This part closes a small quadcopter's hull from above and completes four folding elbows. Datum: craft centre, y forward, z = 0 at the lower hull's rim. Millimetres.

1. Lower hull: half-width 18.2 at y 18 and 25 at y 26; ends at y −49 and 72. Screws (1.7) rise at (±18, ±34.1) and (±18.6, 53).
2. Elbow axes: (±39.6, ±49.7). Hull roots end there in radius 7; their posts reach z 4.2 and take 1.7 screws from above.
3. Arm hubs: diameter 9.4, z 0.1 to 5.7, upper bore 5.75. Open arms point 34° off the x axis and fold 124° toward the waist. A radial face 65° off the arm's line needs a stop when open, its flank when folded; 15 mN·m presses.
4. Two covers stand at z 7 on 3 mm bosses at (±9.5, −1), (0, −44.3), (±11, 38), (0, 54.4), screwed (1.4) from below.
5. Camera: barrel radius 6.5, pins 3.6, axis y 63.5, z 0. Its snout, 8.6 across, looks forward, level at its upper stop, and tilts 90° down.
6. Switch plunger: diameter 3.5 at (0, 12.5).
7. 100,000 a year.

Hull lid, hinge halves, stops and camera bearings all face down, so one ABS moulding parted at the rim can hold them. The top plate is 1.2 mm thick with its underside at z 5.8, which leaves each 5.6 mm hub 0.1 mm above and below.

At each elbow a 5.5 mm post drops to z 4.2 and meets the lower post, so the screw clamps post on post and the hub stays free. Its head sinks into a well.

The side wall is left out where an arm swings. One end of the gap stops the folded arm, and a block beside the hub stops the open one. The gap's outer edges lean 3° so that the mould's steel can shut there.

Collars 0.8 mm high locate the cover bosses. Two cheeks carry half-round saddles for the camera's pins, and a window clears its barrel, which stands higher than the plate's underside. Further windows save weight, and the bridge left between two of them has a 4.6 mm hole over the switch.

CAD program (FreeCAD, mm):

```python
"""Frame. Heights count from the craft's feet: the lower hull's rim, z = 0 in the brief, is Z_SEAM = 26 here. The belly is the lower hull."""

import FreeCAD as App
import Part
from FreeCAD import Vector
from math import acos, atan2, copysign, cos, hypot, pi, radians, sin, tan

WALL, DRAFT = 1.0, 1.0
BLEND = WALL / 2
CORNER_R = 0.8
SHUT_OFF = 3  # the lean of an edge where steel shuts on steel in the mould
DIAGONAL, ARM_LENGTH, ARM_ANGLE = 200, 37.5, 34
FOLD = 90 + ARM_ANGLE
ROTOR_XY = DIAGONAL / 2 * cos(radians(45))
PIVOT_X, PIVOT_Y = ROTOR_XY - ARM_LENGTH * cos(radians(ARM_ANGLE)), ROTOR_XY - ARM_LENGTH * sin(radians(ARM_ANGLE))
CORNERS = {"front right": (1, 1), "front left": (-1, 1), "rear left": (-1, -1), "rear right": (1, -1)}
Z_SEAM = 26
Z_FRAME = 33
PLATE = 1.2
Z_PLATE = Z_FRAME - PLATE
TAIL = [(11, -49.2, 3), (17.2, -43.3, 6)]
WAIST = (18.2, 18)
NOSE = [(25, 25.8, 1.2), (24.2, 47, 40), (22.5, 57.8, 4), (13.6, 71.3, 1.2), (0, 72.6, 110)]
SMALL_CLEAR = 1.55
SMALL_BOSS = 3.0
LARGE_PILOT = 1.35
LARGE_CLEAR = 1.9
LARGE_WELL = 3.7
LARGE_BOSS = 3.6
BELLY_SCREWS = [(s * x, y) for x, y in ((18, -34.1), (18, 34.1), (18.6, 53)) for s in (1, -1)]
TOP_SCREWS, NOSE_SCREWS = [(9.5, -1), (-9.5, -1), (0, -44.3)], [(11, 38), (-11, 38), (0, 54.4)]
FRAME_WINDOWS = [(15.2, -40.5, -4.8), (15.8, 2.8, 8.6), (15.5, 16.4, 34.4), (17.5, 41.6, 51)]  # half width, from y, to y
GATE_PAD = (0, -1)
ROOT_R, ROOT_LENGTH, ROOT_BASE_R = 7, 36, 9.3
HUB_R, NECK, NECK_HALF = 4.7, 28, 5.1
POST_D = 5.5
Z_POST = 30.2
RUNNING = 0.25
BUTT_R, BUTT_ANGLE, STOP_ANGLE = 7.1, 65, 33  # the open arm's radial butt bears on 10 mm2 of a block in the frame
FOLDED_STOP = 10  # along the folded arm's flank, from its butt to just under the root's skin
BUTTON_Y = 12.5
PLUNGER_D = 3.5
CAMERA_Y = 63.5
SNOUT_D = 8.6
TRUNNION_D = 3.6
TRUNNION_END = 11.2
CHEEK_X = 9.25
CAMERA_WINDOW = (CAMERA_Y - 5.9, CAMERA_Y + 3.8)


def slope(angle):
    return tan(radians(angle))


def polar(r, angle, z=0):
    return Vector(r * cos(angle), r * sin(angle), z)


def turned(x, y, angle):
    point = App.Rotation(Vector(0, 0, 1), angle).multVec(Vector(x, y, 0))
    return point.x, point.y


def both_sides(half):
    """A right half's corners and their mirror images."""
    return half + [(-x, y, r) for x, y, r in half[::-1] if x]


def closed(runs):
    """The wire through a chain of points and three-point arcs, joined by straight lines."""
    edges = []
    for run, after in zip(runs, runs[1:] + runs[:1]):
        if len(run) == 3:
            edges.append(Part.Arc(*run).toShape())
        edges.append(Part.LineSegment(run[-1], after[0]).toShape())
    return Part.Wire(edges)


def rounded(corners, least=0.3):
    """A plan from corners (x, y, radius); it gives its outline at any height and inset, with no radius under the least."""
    if sum(a[0] * b[1] - b[0] * a[1] for a, b in zip(corners, corners[1:] + corners[:1])) < 0:
        corners = corners[::-1]

    def outline(z, inset=0):
        runs = []
        for (x0, y0, _), (x, y, r), (x1, y1, _) in zip(corners[-1:] + corners, corners, corners[1:] + corners[:1]):
            before = atan2(y - y0, x - x0)
            turn = (atan2(y1 - y, x1 - x) - before + pi) % (2 * pi) - pi
            inward = before + turn / 2 + pi / 2
            corner = Vector(x, y, z) + polar(inset / cos(turn / 2), inward)
            radius = copysign(max(r - inset * copysign(1, turn), least), turn)
            centre = corner + polar(radius / cos(turn / 2), inward)
            runs.append([centre - polar(radius, inward + k * turn / 2) for k in (-1, 0, 1)] if r else [corner])
        return closed(runs)
    return outline


def oblong(x0, x1, y0, y1, r=0):
    return rounded([(x0, y0, r), (x1, y0, r), (x1, y1, r), (x0, y1, r)])


def belted(a, ra, b, rb):
    """A plan wrapped round two circles."""
    way, spread = atan2(b[1] - a[1], b[0] - a[0]), acos((ra - rb) / hypot(b[0] - a[0], b[1] - a[1]))

    def outline(z, inset=0):
        return closed([[Vector(*b, z) + polar(rb - inset, way + t) for t in (-spread, 0, spread)],
                       [Vector(*a, z) + polar(ra - inset, way + t) for t in (spread, pi, -spread)]])
    return outline


def drafted(plan, z0, z1, inset=0, draft=DRAFT):
    """The plan, raised or sunk from z0 to z1 and narrowing on its way."""
    return Part.makeLoft([plan(z0, inset), plan(z1, inset + abs(z1 - z0) * slope(draft))], True, True)


def peg(at, d, z0, z1, draft=DRAFT):
    """A round boss or cored hole, d across at z0 and narrowing toward z1."""
    height, up = abs(z1 - z0), copysign(1, z1 - z0)
    base, axis = Vector(*at, z0), Vector(0, 0, up)
    if draft:
        return Part.makeCone(d / 2, d / 2 - height * slope(draft), height, base, axis)
    return Part.makeCylinder(d / 2, height, base, axis)


def bore(at, d, z0, z1, lead=0, draft=0):
    """A hole from its mouth at z0, with a lead-in chamfer."""
    hole = peg(at, d, z0, z1, draft)
    if lead:
        hole = hole.fuse(peg(at, d + 2 * lead, z0, z0 + copysign(lead * 1.5, z1 - z0), 45))
    return hole


def top_edges(part):
    top = max(e.CenterOfMass.z for e in part.Edges)
    return [e for e in part.Edges if e.CenterOfMass.z > top - 1e-4]


def blended(plan, z0, z1, inset=WALL):
    """The room in a shell, from its rim at z0, with a radius between its walls and its floor at z1."""
    room = drafted(plan, z0, z1, inset)
    return room.makeFillet(BLEND, top_edges(room))


def on_root(corner, u, v=0):
    """Where a point of an elbow lies in plan."""
    c, s = cos(radians(ARM_ANGLE)), sin(radians(ARM_ANGLE))
    return corner[0] * (PIVOT_X + u * c + v * s), corner[1] * (PIVOT_Y + u * s - v * c)


def root_patch(corner, points):
    return rounded([(*on_root(corner, u, v), 0) for u, v in points])


HULL_CORNERS = both_sides([*TAIL, (*WAIST, 0.6), *NOSE])
HULL, HULL_ROOM = rounded(HULL_CORNERS), rounded(HULL_CORNERS, CORNER_R)
ROOTS = [belted(on_root(c, 0), ROOT_R, on_root(c, -ROOT_LENGTH), ROOT_BASE_R) for c in CORNERS.values()]
PIVOTS = [on_root(c, 0) for c in CORNERS.values()]
SWELL = (Z_FRAME - Z_SEAM) * slope(DRAFT)


def hull_room(z0, z1):
    """The room in the frame, from the seam on."""
    rooms = [blended(plan, z0, z1, WALL - SWELL) for plan in (HULL_ROOM, *ROOTS)]
    return rooms[0].multiFuse(rooms[1:]).removeSplitter()


def hull_body(z, edge):
    """The frame's outer body, from the seam to z."""
    bodies = []
    for plan in (HULL, *ROOTS):
        body = drafted(plan, Z_SEAM, z, -SWELL)
        bodies.append(body.makeFillet(edge if plan is not HULL else 0.5, top_edges(body)))
    return bodies[0].multiFuse(bodies[1:]).removeSplitter()


BUTT = turned(BUTT_R, 0, BUTT_ANGLE)


def arm_slot(corner):
    """Where the frame's wall is left out for the arm: its two ends are the stops. These lie flat on the arm, and only their outer edges lean for the mould."""
    tip, butt = (Vector(*turned(*p, FOLD)) for p in ((NECK, NECK_HALF), BUTT))
    outside = [turned(12, 0, -BUTT_ANGLE), (10, -10), (10, 14), (tip.x, tip.y)]
    slot = root_patch(corner, [*outside, (butt.x, butt.y), (0, 0)])
    skin = butt + (tip - butt).normalize() * FOLDED_STOP
    mouth = root_patch(corner, [*outside, (skin.x, skin.y), (0, skin.y), (0, 0), turned(ROOT_R - 0.3, 0, 10 - BUTT_ANGLE), turned(ROOT_R - 0.3, 0, -BUTT_ANGLE)])
    return [drafted(slot, Z_SEAM, Z_PLATE, -0.03),
            drafted(mouth, Z_PLATE, Z_SEAM, (Z_PLATE - Z_SEAM) * slope(DRAFT) - 0.05, -SHUT_OFF)]


def brow_notch():
    """The camera looks out here; the notch's top is its upper stop."""
    return drafted(oblong(-CHEEK_X, CHEEK_X, CAMERA_Y + 5, CAMERA_Y + 12), Z_SEAM, Z_SEAM + SNOUT_D / 2, draft=SHUT_OFF)


def cheeks(z0, z1):
    """The two walls that carry the camera's pins."""
    return [drafted(oblong(s * CHEEK_X, s * (CHEEK_X + PLATE), CAMERA_Y - 5, CAMERA_Y + 7.5), z0, z1, -abs(z1 - z0) * slope(0.6), 0.6)
            for s in (1, -1)]


def camera_saddles():
    return Part.makeCylinder((TRUNNION_D + RUNNING) / 2, 2 * TRUNNION_END, Vector(TRUNNION_END, CAMERA_Y, Z_SEAM), Vector(-1, 0, 0))


def make_frame():
    frame = hull_body(Z_FRAME, 0.8).cut(hull_room(Z_SEAM, Z_PLATE))
    for corner, at in zip(CORNERS.values(), PIVOTS):
        sweep = [1 - BUTT_ANGLE - STOP_ANGLE * k / 2 for k in range(3)]
        stop = [turned(r, 0, a) for r, angles in ((HUB_R + RUNNING + 0.05, sweep), (ROOT_R - 0.4, sweep[::-1])) for a in angles]
        frame = frame.fuse(drafted(root_patch(corner, stop), Z_PLATE, Z_SEAM, draft=0.6)).removeSplitter()  # the open stop
        for slot in arm_slot(corner):
            frame = frame.cut(slot)
        frame = frame.fuse(peg(at, POST_D, Z_PLATE, Z_POST)).removeSplitter()
        frame = frame.cut(peg(at, LARGE_WELL, Z_FRAME, Z_POST + WALL))
        frame = frame.cut(bore(at, LARGE_CLEAR, Z_POST + WALL, Z_POST))
    for at in BELLY_SCREWS:
        frame = frame.fuse(peg(at, LARGE_BOSS + 0.2, Z_PLATE, Z_SEAM)).removeSplitter()
        frame = frame.cut(bore(at, LARGE_PILOT + 0.05, Z_SEAM, Z_FRAME if at[1] < 0 else Z_PLATE, 0.2, 0.6))
    for at in TOP_SCREWS + NOSE_SCREWS:  # collars locate the covers
        frame = frame.fuse(peg(at, SMALL_BOSS + 2.2, Z_FRAME, Z_FRAME + 0.8)).removeSplitter()
        frame = frame.cut(peg(at, SMALL_BOSS + 0.35, Z_FRAME + 0.8, Z_FRAME, 6))
        frame = frame.cut(bore(at, SMALL_CLEAR, Z_PLATE, Z_FRAME))
    frame = frame.fuse(peg(GATE_PAD, 3.5, Z_FRAME, Z_FRAME + 0.8)).removeSplitter()
    for half, y0, y1 in FRAME_WINDOWS + [(CHEEK_X - 0.4, *CAMERA_WINDOW)]:
        frame = frame.cut(drafted(oblong(-half, half, y0, y1, 2), Z_FRAME, Z_PLATE))
    frame = frame.cut(bore((0, BUTTON_Y), PLUNGER_D + 1.1, Z_FRAME, Z_PLATE))  # in the bridge under the button
    frame = frame.multiFuse(cheeks(Z_PLATE, Z_SEAM)).removeSplitter()
    frame = frame.cut(brow_notch())
    return frame.cut(camera_saddles()).removeSplitter()


result = make_frame()
Part.show(result)
```
